This part spans the open top of a welded aluminium frame and carries the foot of a short mast with a satellite receiver on it. The frame's two side rails are 20 mm high and 328 mm apart inside; the mast's foot, 64 mm across, stands at mid-span, level with the rails' top, on four M5 screws in a 36 mm square, driven from above with no hand below. People push the receiver with up to 100 N in any direction, 270 mm above the rails' top, outdoors, and 200 robots a year need one each.

A push of 100 N at 270 mm puts 27 N m into the middle of the span. A flat plate would twist and make the receiver nod, so I fold a channel from 3 mm 5052, 70 mm wide, with legs as deep as the 20 mm rails. Its ends are welded between them.

The push along the robot is the worse one. The two legs take it as a couple, about 400 N each over 67 mm. At mid-span that is 33 N m on half the section, about 310 mm³, or some 110 MPa; this sheet yields near 190. A sideways push gives much less.

Holes for four pressed-in M5 nuts give the foot steel threads that need no spanner below. A window of 36 x 90 mm on each side of the foot takes out weight where the bending has already dropped.

The model, in build123d:

```python
"""Mast bridge."""

from math import atan2, cos, degrees, radians, sin, tan
from build123d import *

THICK = 3
CLINCH = {3: (4.2, 6.3, 1.5), 4: (5.4, 7.9, 2), 5: (6.4, 8.7, 2)}  # self-clinching nuts: shank, body, height
HALF = 184
TUBE = 20
BRIDGE_W = 70
FOOT_SCREWS = 36
DOWN = Plane((0, 0, 0), x_dir=(1, 0, 0), z_dir=(0, 0, -1))


def grid(dx, dy, at=(0, 0)):
    """The corners of a rectangle, anticlockwise; two points if one spread is 0."""
    return list(dict.fromkeys((at[0] + i * dx / 2, at[1] + j * dy / 2) for i, j in ((-1, -1), (1, -1), (1, 1), (-1, 1))))


def edges_of(outline):
    return list(zip(outline, outline[1:] + outline[:1]))


def heading(a, b):
    return degrees(atan2(b[1] - a[1], b[0] - a[0]))


def turns(outline):
    """The angle by which an anticlockwise outline turns at each corner."""
    ways = [heading(a, b) for a, b in edges_of(outline)]
    return [(way - ways[k - 1]) % 360 for k, way in enumerate(ways)]


def inset(outline, by):
    """An anticlockwise outline with its edges moved in, by one distance or by one for each edge."""
    by = by if isinstance(by, list) else [by] * len(outline)
    ways = [(Vector(b) - Vector(a)).normalized() for a, b in edges_of(outline)]
    moved = [Vector(p) + (ways[k] * by[k - 1] - ways[k - 1] * by[k]) / sin(radians(turn)) for k, (p, turn) in enumerate(zip(outline, turns(outline)))]
    return [(p.X, p.Y) for p in moved]


def shape(plane, outline, radius=0):
    with BuildSketch(plane) as sketch:
        Polygon(*outline, align=None)
        if radius:
            fillet(sketch.vertices(), radius)
    return sketch.sketch


def discs(plane, spots, d):
    with BuildSketch(plane) as sketch:
        with Locations(*spots):
            Circle(d / 2)
    return sketch.sketch


def pad(plane, outline, length, radius=0, mode=Mode.ADD):
    extrude(shape(plane, outline, radius), amount=length, dir=plane.z_dir, mode=mode)


def pierce(plane, spots, d, reach=4):
    """Round holes through a wall that lies within reach of the plane."""
    extrude(discs(plane, spots, d), amount=reach, both=True, mode=Mode.SUBTRACT)


def window(plane, outline, radius=0, reach=4):
    extrude(shape(plane, outline, radius), amount=reach, both=True, mode=Mode.SUBTRACT)


def setback(angle, t):
    return (2 * t if angle > 0 else t) * tan(radians(abs(angle) / 2))


def fold(plane, a, b, angle, t, short=(0, 0)):
    """A bend round the corner line a-b of a sheet that lies on the plane. Gives the flange's plane: origin at b, x toward a, y away from the bend."""
    a, b = plane.from_local_coords(a), plane.from_local_coords(b)
    along = (a - b).normalized()
    out = plane.z_dir.cross(along)
    root = Plane(b + along * short[1] - out * setback(angle, t), x_dir=along, z_dir=along.cross(plane.z_dir))
    length = (a - b).length - sum(short)
    centre = root.origin + plane.z_dir * (2 * t if angle > 0 else -t)
    revolve(shape(root, grid(length, t, (length / 2, t / 2))), Axis(centre, along * (1 if angle > 0 else -1)), abs(angle))
    return Plane(b, x_dir=along, z_dir=plane.z_dir.rotate(Axis((0, 0, 0), along), angle))


def tray(plane, outline, legs, t):
    """A sheet with flanges, mitred where they meet. legs: for each edge its (angle, length) from corner line to corner line. Gives each edge's last flange plane."""
    pad(plane, inset(outline, [setback(leg[0][0], t) if leg else 0 for leg in legs]), t)
    corner, planes = turns(outline), []
    for k, (a, b) in enumerate(edges_of(outline)):
        ends = [(corner[k], legs[k - 1]), (corner[(k + 1) % len(legs)], legs[(k + 1) % len(legs)])]
        length, face, slope, reach = (Vector(b) - Vector(a)).length, plane, 0, 0
        for j, (angle, leg) in enumerate(legs[k]):
            mitre = lambda out: [(0.25 if turned > 45 else t / 2) - (out if j < len(met) else -t) * tan(radians(turned / 2)) if met else 0 for turned, met in ends]
            back = setback(angle, t)
            root = mitre(reach - back * cos(radians(slope)) - t * sin(radians(slope)))
            slope += angle
            far = leg - (setback(legs[k][j + 1][0], t) if j + 1 < len(legs[k]) else 0)
            low, high = (mitre(reach + v * cos(radians(slope)) - t * sin(radians(slope))) for v in (back, far))
            relief = [t / 2 if met and turned > 45 and not j else 0 for turned, met in ends]
            square = [-leg if met else 0 if j else max(back / tan(radians(180 - turned)), 0) for turned, met in ends]
            short = [max(u, v, w) + r for u, v, w, r in zip(root, low, square, relief)]
            face = fold(face, a, b, angle, t, short)
            low = [end if met and abs(angle) < 90 else at for end, at, (_, met) in zip(short, low, ends)]
            pad(face, [(low[1], back), (length - low[0], back), (length - high[0], far), (high[1], far)], t)
            a, b, reach = (length, leg), (0, leg), reach + leg * cos(radians(slope))
        planes.append(face)
    return planes


leg = [(90, TUBE)]
with BuildPart() as bridge:
    tray(DOWN, grid(BRIDGE_W, 2 * (HALF - TUBE)), [[], leg, [], leg], THICK)
    pierce(Plane.XY, grid(FOOT_SCREWS, FOOT_SCREWS), CLINCH[5][0])
    for s in (-1, 1):
        window(Plane.XY, grid(BRIDGE_W - 34, 90, (0, s * 100)), 12)

result = bridge.part
```
